- Seals the joint between a motor's rear bracket and its encoder cover against dust, water jets and oil mist (IP55).
- The two faces stop 1.2 mm apart, metal on metal.
- Both are 80 mm square with relieved corners: flats 49 mm wide, relief floors 39.7 mm from the axis. On the +y side, the middle 24 mm of the cover's flat is milled down to 39.5 mm from the axis.
- A round rim, 71.7 mm across, stands up from the bracket inside the joint.
- Four M3 screws cross the joint at (19.7, 35.2) from the axis and each quarter turn on.
- Four screw heads lie flush in 7.4 mm recesses in the bracket, at (−19.7, 35.2) and each quarter turn on. Their holes lead into the motor.
- Needed: 50,000 a year.

Oil mist points to NBR, and a flat joint to sheet cut on a steel-rule die. The faces stop at 1.2 mm, so 1.5 mm sheet is squeezed by 20 %, however hard the screws are pulled.

The bore is 71.4 mm, 0.3 mm under the rim, so the gasket hugs it and stays put while the cover goes on. The outline is 0.15 mm inside the cover's edge, except at the milled flat: there the rubber stands out by 0.35 mm, which does no harm, as the joint is still 3 mm wide. Four 3.2 mm holes pass the M3 screws.

There are no holes over the sunk screw heads. The rubber covers their recesses and so closes the way down those holes into the motor. Between each recess and the outside, the land is only about 0.9 mm wide at its narrowest, which makes these the places to watch in the water-jet test.

The part in build123d (millimetres):

```python
"""Cover gasket."""

import math
from build123d import *

SIDE = 80
BAND = 49  # the flat on each side, between the corner reliefs
RELIEF_R = 39.7  # floor of a relief from the axis; it clears an M6 cap head
RELIEF_FILLET = 5
EDGE_R = 1.5
GASKET_Z = 111
COVER_Z = 112.2
TIE = (19.7, 35.2)
COVER_SCREWS = [(TIE[0], TIE[1]), (-TIE[1], TIE[0]), (-TIE[0], -TIE[1]), (TIE[1], -TIE[0])]
GASKET_SQUEEZE = 0.3  # of 1.5, under the cover
GASKET_BORE = 71.4  # it hugs the spigot
GASKET_HOLE = 3.2


def body_outline(side=SIDE):
    """The square with four relieved corners that frame, brackets and cover share."""
    inset = (SIDE - side) / 2
    flat, band = side / 2, BAND / 2 - inset
    knee = (RELIEF_R - inset) * math.sqrt(2) - band
    corner = [(flat, band), (knee, band), (band, knee), (band, flat)]
    with BuildSketch() as outline:
        Polygon(*[p for c, s in ((1, 0), (0, 1), (-1, 0), (0, -1)) for p in [(c * x - s * y, s * x + c * y) for x, y in corner]], align=None)
        by_reach = outline.vertices().sort_by_distance((0, 0, 0))
        fillet(by_reach[:8], RELIEF_FILLET + inset)
        fillet(outline.vertices().sort_by_distance((0, 0, 0))[-8:], EDGE_R - inset)
    return outline.sketch


with BuildPart() as gasket:
    with BuildSketch():
        add(body_outline(SIDE - 0.3))
        Circle(GASKET_BORE / 2, mode=Mode.SUBTRACT)
        with Locations(*COVER_SCREWS):
            Circle(GASKET_HOLE / 2, mode=Mode.SUBTRACT)
    extrude(amount=COVER_Z - GASKET_Z + GASKET_SQUEEZE)

result = gasket.part
```
